This plate joins the two rods of a lifting jack to the deck above them. Datum: centre of its underside, z up.

- Rods: 24.9 mm diameter, at y = ±35, entering 3 mm into the underside. Both have an M10 thread in the top end.
- The rod at +35 is a rack. Its end has two flats, 16.94 apart and parallel to y, each held within 0.01, and its teeth must stay square within 0.2°. It carries the load, 3.8 kN.
- The rod at -35 only guides. Both rods run in bushes, so they must be free to find their own places before they are tightened.
- Deck: 4 mm sheet lying at z = 12, held by countersunk M6 screws at x = ±27, y = ±48. It has 10 mm holes over the rods for a key.
- When lowered, the plate lands on the jack's housing, 74 x 120.

Make 800 a year. Grease and dust are present.

The plate fills the 12 mm between housing and deck and matches the housing, 74 x 120. The blank is laser-cut S235. The round seat and the holes are milled from below and the screw recesses from above; then it is zinc plated, and the slot is milled last.

Squareness comes from a slot around the rack's flats, 16.96 to 16.98 wide. Milled after plating, it has no zinc in the fit, and is left bare and greased. On flats 16.92 to 16.96 apart the play is 0.06 at most, which over flats 18 mm long allows 0.19°, within the 0.2° asked. At the other limits the play is nil, a close sliding fit. A 17 mm slot with each flank held within 0.01 and 8 µm of zinc on it would have up to 0.084 of play and allow 0.27°. The slot is 37 long, which leaves the rack free along y. The guide rod has a round seat of 26, about 1 mm larger than itself.

M10 button heads sink into recesses 19 across and 6 deep, so the deck lies flat over them. That leaves 12 - 6 - 3 = 3 mm under each head. In shear around the recess this carries 3800 / (π x 19 x 3) = 21 MPa.

The M6 holes are threaded through.

The model, in CadQuery:

```python
"""Jack plate."""

import cadquery as cq

HEIGHT = 185
PLATE_T = 4
TREAD_T = 3
BAR_RISE = 1
DECK_Z = HEIGHT - BAR_RISE - TREAD_T  # top of the deck sheet
PINION_L = 28
JACK_TOP = 165
JACK_BEARING_W, JACK_RIM = 18, 5  # the width of each of the housing's two bearings, and of the rim outside it
JACK_T, JACK_W = PINION_L + 2 * (JACK_BEARING_W + JACK_RIM), 120
ROD_Y = 35
JACK_PLATE, JACK_PLATE_R = (JACK_T, JACK_W, DECK_Z - PLATE_T - JACK_TOP), 6
JACK_PLATE_SCREWS = [(x, y) for x in (-27, 27) for y in (-48, 48)]
ROD_SEAT_D, ROD_SUNK = 26, 3  # the rods find their own place under the plate, and are tightened last, through the deck
TANG_SLOT = (37, 16.97)  # 16.96 to 16.98 wide, milled after plating: it keeps the rack's teeth square
ROD_HEAD_D = 19
ROD_HEAD_SUNK = 6
CLEAR = {3: 3.4, 4: 4.5, 5: 5.5, 6: 6.6, 8: 9, 10: 11, 12: 13.5}
EDGE = 0.5


def make_jack_plate():
    """Below, it has a round seat for the guide rod and a slot for the rack's tang."""
    rod_seat = cq.Workplane("XY").center(0, -ROD_Y).circle(ROD_SEAT_D / 2).extrude(ROD_SUNK)
    tang_slot = cq.Workplane("XY").center(0, ROD_Y).slot2D(*TANG_SLOT, angle=90).extrude(ROD_SUNK)
    x, y = JACK_T / 2 - JACK_PLATE_R, JACK_W / 2 - JACK_PLATE_R
    return (
        cq.Workplane("XY")
        .box(*JACK_PLATE, centered=(True, True, False))
        .edges("|Z")
        .fillet(JACK_PLATE_R)
        .faces(">Z")
        .workplane()
        .pushPoints([(0, -ROD_Y), (0, ROD_Y)])
        .cboreHole(CLEAR[10], ROD_HEAD_D, ROD_HEAD_SUNK)
        .cut(rod_seat)
        .cut(tang_slot)
        .faces("<Z")
        .edges(cq.selectors.BoxSelector((-x, -y, -1), (x, y, 1)))
        .chamfer(EDGE)
        .faces(">Z")
        .workplane()
        .pushPoints(JACK_PLATE_SCREWS)
        .hole(6)
    )


result = make_jack_plate()
```
